A 10 L pesticide tank on a drone needs a closure that a gloved hand can open and that lets air in while the pump draws up to 5 L/min. Heights count from the rim of the tank's neck. The neck is 92 mm in diameter with an outside thread of 5 mm pitch, 2 mm high, two turns starting at -15.5 mm; at -17.8 mm it widens to 97 mm. On the rim lies a flat rubber seal, 2 mm thick and 93 mm across, to be squeezed by 0.35 mm; inside it a strainer's rim stands 1.4 mm high. The bought breather valve snaps into a 12 mm hole in a 2.4 mm wall. 3,000 a year.

PP withstands the liquid, and a cap of this shape is moulded. Its thread is cut afterwards on a lathe, which spares the mould an unscrewing core.

The roof lies 1.65 mm above the neck's rim, so the 2 mm seal is squeezed by 0.35 mm when the cap is home, and the strainer's rim stays clear by 0.25 mm. Round the 12 mm hole in its middle the roof is 2.4 mm thick, as the breather needs; further out lie three recesses 0.7 mm deep.

The skirt ends at -17 mm, 0.8 mm above the neck's shoulder, so that the cap closes on the seal and not on the shoulder. The thread has 0.4 mm of play on the radius for dirt and swelling, and at least 1.9 mm of wall remains outside its groove. Above the thread a 5 mm relief gives the cutting tool room to run out; the wall is thinnest there, at 1.7 mm. Twelve lobes round the skirt give a wet glove its hold.

The model, in CadQuery:

```python
"""Filler cap."""

import math
import cadquery as cq

THREAD_FLANK, THREAD_CREST = 30, 0.25  # coarse threads in plastic: angle of a flank, share of the pitch that is crest
FILLER_D = 92
FILLER_TOP = 318
NECK_PITCH = 5
NECK_DEPTH = 2
CAP_RELIEF = 5
CAP_LAND = 1
FILLER_PLAY = 0.4
FILLER_THREAD_Z = FILLER_TOP - 15.5
CAP_WALL, CAP_SKIRT, CAP_RIM, CAP_LOBES = 2.4, 1.8, 301, 12
SEAL_T = 2
SEAL_SQUEEZE = 0.35
VENT_D = 12
CAP_ROOF = FILLER_TOP + SEAL_T - SEAL_SQUEEZE
Z = cq.Vector(0, 0, 1)


def tan(angle):
    return math.tan(math.radians(angle))


def polar(r, angle):
    return r * math.cos(math.radians(angle)), r * math.sin(math.radians(angle))


def inset(corners, by):
    """An anticlockwise outline with each side moved inward."""
    corners = [cq.Vector(*c) for c in corners]
    normals = [Z.cross((b - a).normalized()) for a, b in zip(corners, corners[1:] + corners[:1])]
    return [c + (m + n) * (by / (1 + m.dot(n))) for c, m, n in zip(corners, normals[-1:] + normals, normals)]


def drafted(corners, start, end, draft):
    """A prism that narrows by its draft from one height to the other."""
    a = [c + Z * start for c in inset(corners, 0)]
    b = [c + Z * end for c in inset(corners, abs(end - start) * tan(draft))]
    sides = [[a[i - 1], a[i], b[i], b[i - 1]] for i in range(len(a))]
    faces = [cq.Face.makeFromWires(cq.Wire.makePolygon(loop, close=True)) for loop in [a, *sides, b]]
    return cq.Solid.makeSolid(cq.Shell.makeShell(faces))


def turned(profile):
    """Revolves a profile of (diameter, position along the axis)."""
    return (
        cq.Workplane("XZ")
        .polyline([(d / 2, z) for d, z in profile])
        .close()
        .revolve(360, (0, 0, 0), (0, 1, 0))
    )


def thread_turn():
    """One turn of the right-hand groove about z, moved out by the play."""
    crest = FILLER_D / 2 + NECK_DEPTH + FILLER_PLAY
    flank = [(crest - down, THREAD_CREST * NECK_PITCH / 2 + down * tan(THREAD_FLANK)) for down in (NECK_DEPTH + 0.3, 0)]
    section = cq.Wire.makePolygon(
        [cq.Vector(r, 0, z) for r, z in flank] + [cq.Vector(r, 0, -z) for r, z in reversed(flank)],
        close=True,
    )
    helix = cq.Wire.makeHelix(NECK_PITCH, NECK_PITCH, crest)
    return cq.Solid.sweep(section, [], helix, True, True)


def filler_cap_moulding():
    """About the neck's axis, with the neck's rim at z = FILLER_TOP."""
    skirt, top = groove + 2 * CAP_SKIRT, CAP_ROOF + CAP_WALL
    lobe = drafted([(-3, -9), (1.4, -5), (1.4, 5), (-3, 9)], CAP_RIM, top - 2, 1)
    pocket = drafted(
        [polar(22, -35), *[polar(41, angle) for angle in range(-48, 49, 16)], polar(22, 35), polar(22, 0)],
        top, top - 0.7, 10,
    )
    lobes = cq.Workplane().polarArray(skirt / 2, 0, 360, CAP_LOBES).eachpoint(lambda loc: lobe.moved(loc))
    pockets = cq.Workplane().polarArray(0, 0, 360, 3).eachpoint(lambda loc: pocket.moved(loc))
    return (
        turned([(0, CAP_RIM), (skirt + 0.6, CAP_RIM), (skirt, top - 1.5), (skirt - 3, top), (0, top)])
        .union(lobes)
        .cut(pockets)
        .cut(turned([(0, CAP_RIM), (bore + 0.3, CAP_RIM), (bore - 0.1, CAP_ROOF), (VENT_D, CAP_ROOF), (VENT_D, top), (0, top)]))
    )


# The smallest and the largest diameter of the inside thread
bore, groove = FILLER_D + 2 * FILLER_PLAY, FILLER_D + 2 * (NECK_DEPTH + FILLER_PLAY)

cap = filler_cap_moulding()

# Cut on the lathe into a relief, as the moulds have no unscrewing cores
turn = thread_turn()
for i in range(-1, 3):
    cap = cap.cut(cq.Workplane(obj=turn.moved(cq.Location((0, 0, FILLER_THREAD_Z + NECK_PITCH * i), (0, 0, 1), 90))))
relief = (
    cq.Workplane("XY", origin=(0, 0, CAP_ROOF - CAP_LAND - CAP_RELIEF))
    .circle(groove / 2 + 0.1)
    .extrude(CAP_RELIEF)
)

result = cap.cut(relief)
```
